An air regulator has to hang beside a pump's valve body, where the operator can turn its handle from below. Please design what carries it.

Take x outward from the valve body's flat side and z up from the regulator's seat. The regulator's axis is upright at x = 48. It rests on a flange 76 mm across at z = 0, and its bonnet, 45 mm across at the top, hangs 72 mm below. Two 1/4 inch screws enter the flange from underneath at x = 32, y = ±27. The valve body offers two 1/4-20 holes at z = -36, y = ±14.

The regulator weighs 0.6 kg, but allow for someone's hand pulling down on it with 200 N. The pump shakes, and the place is wet. It should be possible to fit the regulator from the side. We need 400 a year.

Two flat faces at right angles suggest one bent plate: mild steel, 5 mm thick, cut, bent to a 5 mm inside radius, tumbled and painted against the wet. It needs no tool of its own.

The shelf is 76 mm wide, like the regulator's flange, and reaches 50 mm out. A 47 mm round opening centred on the regulator's axis breaks through its front edge. The bonnet therefore slides in from the side, with 1 mm to spare all round.

The other leg runs 46 mm down the valve body and has two 7 mm holes for its screws. Two more 7 mm holes in the shelf take the regulator's, with over 4 mm of metal between them and the notch.

A 200 N pull, 43 mm from the upright, makes 8.6 N m. The full-width plate has a section modulus of 317 mm³, so it bears about 27 MPa; the narrow arms at the screw holes bear about the same. That leaves plenty for shaking.

The model, in CadQuery:

```python
"""Regulator bracket, drawn upside down: z runs down from the regulator's seat. A shelf on z = 0 with a notch for the regulator's bonnet; its other leg lies on x = 0."""

import cadquery as cq

UNC_1_4 = "1/4-20"
CLEAR = {UNC_1_4: 7}
VALVE_Z = 478
PLATE_W = 104
REGULATOR_Y = 100
REGULATOR_Z = 524
SHELF_W, SHELF_T, SHELF_L, SHELF_DROP, SHELF_SCREWS = 76, 5, 50, 46, [(-14, 10), (14, 10)]
SHELF_HOLES = [(-27, -16), (27, -16)]  # from the regulator's axis


def angle_plate(t, height, toe, width, radius):
    """An upright plate on x = 0 whose foot is bent toward +x."""
    return (
        cq.Workplane("XZ")
        .polyline([(0, 0), (toe, 0), (toe, t), (t, t), (t, height), (0, height)])
        .close()
        .extrude(width / 2, both=True)
        .edges(cq.selectors.NearestToPointSelector((t, 0, t)))
        .fillet(radius)
        .edges(cq.selectors.NearestToPointSelector((0, 0, 0)))
        .fillet(radius + t)
        .edges("|X and >Z")
        .fillet(6)
    )


axis = REGULATOR_Y - PLATE_W / 2
shelf = cq.Workplane("XY", origin=(axis, 0, SHELF_T))
upright = cq.Workplane("YZ", origin=(SHELF_T, 0, 0))

result = (
    angle_plate(SHELF_T, SHELF_DROP, SHELF_L, SHELF_W, SHELF_T)
    .copyWorkplane(shelf)
    .pushPoints([(0, 0)])
    .hole(47, SHELF_T)
    .copyWorkplane(shelf)
    .pushPoints([(y, x) for x, y in SHELF_HOLES])
    .hole(CLEAR[UNC_1_4], SHELF_T)
    .copyWorkplane(upright)
    .pushPoints([(x, REGULATOR_Z - VALVE_Z - z) for x, z in SHELF_SCREWS])
    .hole(CLEAR[UNC_1_4], SHELF_T)
)
```
